- Covers the sloping front panel of a laboratory instrument: seven keys and a view of the display. Datum: middle of the panel's top edge, y up the slope, z out of the seat; mm.
- Seat: flat recess with sides through x ±44.9 at y −2.5 and ±39.4 at y −51. Top and bottom edges bow outward to y 0.4 and −54.4; corner radii about 7 and 17.
- Switch plungers, 3.5 across, stand up to z 0.5 and travel 0.25 under 1.6 N at (±25, −27.5), (±10.7, −27.5), (0, −39.5), (±18, −39.5).
- Clear pane flush with the seat: 61 × 17, centred at y −13.5; the open joint below it reaches y −23.1 at the seat. Lit display field behind it: 56.6 × 15, centred at y −14.
- Four sunk screw heads, 6.8 across, at (±35, −24), (±9, −47.5), to be hidden.
- Finger force 3 to 6 N; wiped with 70% ethanol.
- 3,000 a year.

A single glued film is to keep wiping liquid out of the switches and hide the screws. PET resists ethanol and flexes many times without cracking. At this volume, hot forming over a simple tool and punching the edge with a steel-rule die cost little.

The film is 0.125 mm thick. Each key is a raised disc, 11 mm across at its foot and 0.65 mm high, with sides at 45 degrees that form easily. Its underside stands 0.15 mm above the plunger, so the film never holds a switch down: where a tall switch takes up that gap and 0.1 mm more, so thin a film presses it with only about 0.3 N. A finger moves 0.4 mm in all. Neighbouring keys keep at least 2.8 mm of flat film between them for glue.

A thicker film with higher keys is too stiff. At 0.28 mm and 0.8 mm high, a key's top is a disc 9.4 mm across, held at its rim; to dish it by 0.55 mm takes about 11 N in bending alone (PET, 4,000 N/mm²), and the switch adds 1.6 N, where 6 N is the most allowed. Here the disc is 9.7 mm across and dishes by 0.4 mm. Pressed at its middle, it takes 0.7 N in bending and 1.3 to 2.8 N in stretching, as its rim gives or holds; with the switch's 1.6 N that makes about 4 to 5 N. Press a formed sample to confirm it.

The outline stays 0.4 mm inside the recess. The film is clear and printed on its back. A field of 55 × 13 mm, centred at y −14, stays free of print and glue. It lies inside the lit field, and the print round it overlaps the pane by 1.5 mm or more on every side, which covers the pane's joint.

The film runs whole over the display, because an opening there would weaken the seal. Liquid would run down to its lower edge, and only 1.5 mm of glued film would part it from the four upper keys, whose hollows lie open to the pane's joint. Whole, the film has only its outer edge to seal, 8 mm or more from any key.

CAD program (build123d, mm):

```python
"""Keypad."""

from build123d import *

UP = (Align.CENTER, Align.CENTER, Align.MIN)
CUT = Mode.SUBTRACT
KEYPAD_W = 88
KEYPAD_H = 54
FILM = 0.125
KEYS = [(-25, -27.5), (-10.7, -27.5), (10.7, -27.5), (25, -27.5), (-18, -39.5), (0, -39.5), (18, -39.5)]
KEY_D = 11
KEY_RISE = 0.65


def keypad_outline(grow=0):
    half = KEYPAD_W / 2
    with BuildSketch() as outline:
        with BuildLine():
            ThreePointArc((-half - 0.5, -2.5), (0, 0), (half + 0.5, -2.5))
            Line((half + 0.5, -2.5), (half - 5, 3 - KEYPAD_H))
            ThreePointArc((half - 5, 3 - KEYPAD_H), (0, -KEYPAD_H), (5 - half, 3 - KEYPAD_H))
            Line((5 - half, 3 - KEYPAD_H), (-half - 0.5, -2.5))
        make_face()
        fillet(outline.vertices().group_by(Axis.Y)[-1], 7)
        fillet(outline.vertices().group_by(Axis.Y)[0], 17)
        if grow:
            offset(amount=grow)
    return outline.sketch


with BuildPart() as film:
    with BuildSketch():
        add(keypad_outline())  # whole over the display, where 55 x 13 about (0, -14) stays clear of print and glue
    extrude(amount=FILM)
    for z, mode in ((FILM, Mode.ADD), (0, CUT)):  # embossed keys
        with Locations(*[(x, y, z) for x, y in KEYS]):
            Cone(KEY_D / 2, KEY_D / 2 - KEY_RISE, KEY_RISE, align=UP, mode=mode)

result = film.part
```
